The rear of a robot joint's housing needs a removable lid, and the lid has to carry a bracket. Datum is the housing's rim plane, with heights going outward. The lid's seat lies in the plane, 144 across and sunk 1.4 into the outside, round an opening of 129. Three bosses of 11 reach into the opening, level with the plane, with M4 threads 120° apart at radius 65. The housing's outside is a barrel of 188, rounded at 75 mm radius into a nearly flat dome that would top out 24 above the plane; the lid should continue it. Cable loops inside come within 2 mm of the plane and need room to spare. A steel bracket, flat underneath and 40 wide, sits on the middle with two M5 screws 36 apart and has to clear the dome. It holds a hose conduit 355 out; allow 50 N there. It is opened for service. 100 a year, with no moulds.

With no mould, a domed shape that is thick in the middle and hollow below is best printed. PA12 is tough enough for it, and paint matches it to the housing.

The lid is 140 across, 2 mm clear of the seat's edge all round. In the middle a round pad, 56 in diameter, tops out at 26, so the bracket lies clear of the dome. The pad spreads at 45° into the lid. Below it the top is 13 thick, and a recess 13 deep gives the cables their room.

The 50 N tips the bracket over the pad's edge and pulls about 340 N on the farther screw. Nylon threads would wear out, so two 7 mm holes take brass inserts from inside, where their flanges cannot pull through. The M4 heads sit in pockets on 2.5 mm of material.

CAD program (OpenSCAD, mm):

```openscad
// Base lid. The top of a domed housing, as a thick lid that carries the conduit's bracket on a pad. The housing's rim plane lies at z = -199, and outward is -z.

$fn = 192;
eps = 0.01;

LID_ANGLES = [30, 150, 270];
CROWN_D = 142;
CROWN_SCREW_R = 65;
CROWN_SEAT = 2.5;

d = 188;
dome = 222;
dome_r = 75;
crown = 199;
cap = 16;
small = 4;

// the pad on the base joint's lid
PAD_D = 56;
PAD_H = 3;
PAD_T = 13;
PAD_SCREWS = 36;
INSERT_D = 7;
BRACKET_ANGLE = -90;
CLEARANCE = 4.5;

r = d / 2;
top = -dome - PAD_H;

function arc(x, y, r, from, to, steps) =
    [for (k = [0 : steps]) let (a = from + (to - from) * k / steps) [x + r * cos(a), y + r * sin(a)]];

// Holes go down from z = 0.
module hole(d, depth) {
    translate([0, 0, -depth]) cylinder(d = d, h = depth + 1);
}

// Places on a bolt circle, facing -z.
module circle_of(r, z, angles) {
    for (a = angles)
        rotate([0, 0, a]) translate([r, 0, z]) rotate([180, 0, 0]) children();
}

// The domed end rises slightly toward its axis, and rounds into the housing's side.
module dome_body() {
    rim_r = CROWN_D / 2 - 1;
    rise = 3;
    tilt = atan(rise / r);
    x = r - dome_r;
    z = -dome - 1 + rise * x / r + dome_r / cos(tilt);
    rotate_extrude()
        polygon(concat(
            [[0, -dome - 1], [0, -crown], [rim_r, -crown]],
            arc(x, z, dome_r, -acos((rim_r - x) / dome_r), tilt - 90, 48)
        ));
}

module pad() {
    translate([0, 0, top]) cylinder(r1 = PAD_D / 2, r2 = PAD_D / 2 + PAD_T, h = PAD_T);
}

module hollow() {
    floor_z = top + PAD_T;
    floor_r = CROWN_SCREW_R - 20;
    rim_r = CROWN_SCREW_R - 7;
    round_r = 6;
    slope = atan2(-crown - floor_z, rim_r - floor_r);
    rotate_extrude()
        polygon(concat(
            [[0, -crown + eps], [0, floor_z]],
            arc(floor_r - round_r * tan(slope / 2), floor_z + round_r, round_r, -90, slope - 90, 16),
            [[rim_r + eps / tan(slope), -crown + eps]]
        ));
}

module screw_hole() {
    cylinder(r = small + 0.3, h = cap);
    hole(CLEARANCE, cap);
}

difference() {
    union() {
        dome_body();
        pad();
    }
    hollow();
    circle_of(PAD_SCREWS / 2, top, [BRACKET_ANGLE, BRACKET_ANGLE + 180]) hole(INSERT_D, PAD_T + eps);
    circle_of(CROWN_SCREW_R, -crown - CROWN_SEAT, LID_ANGLES) screw_hole();
}
```
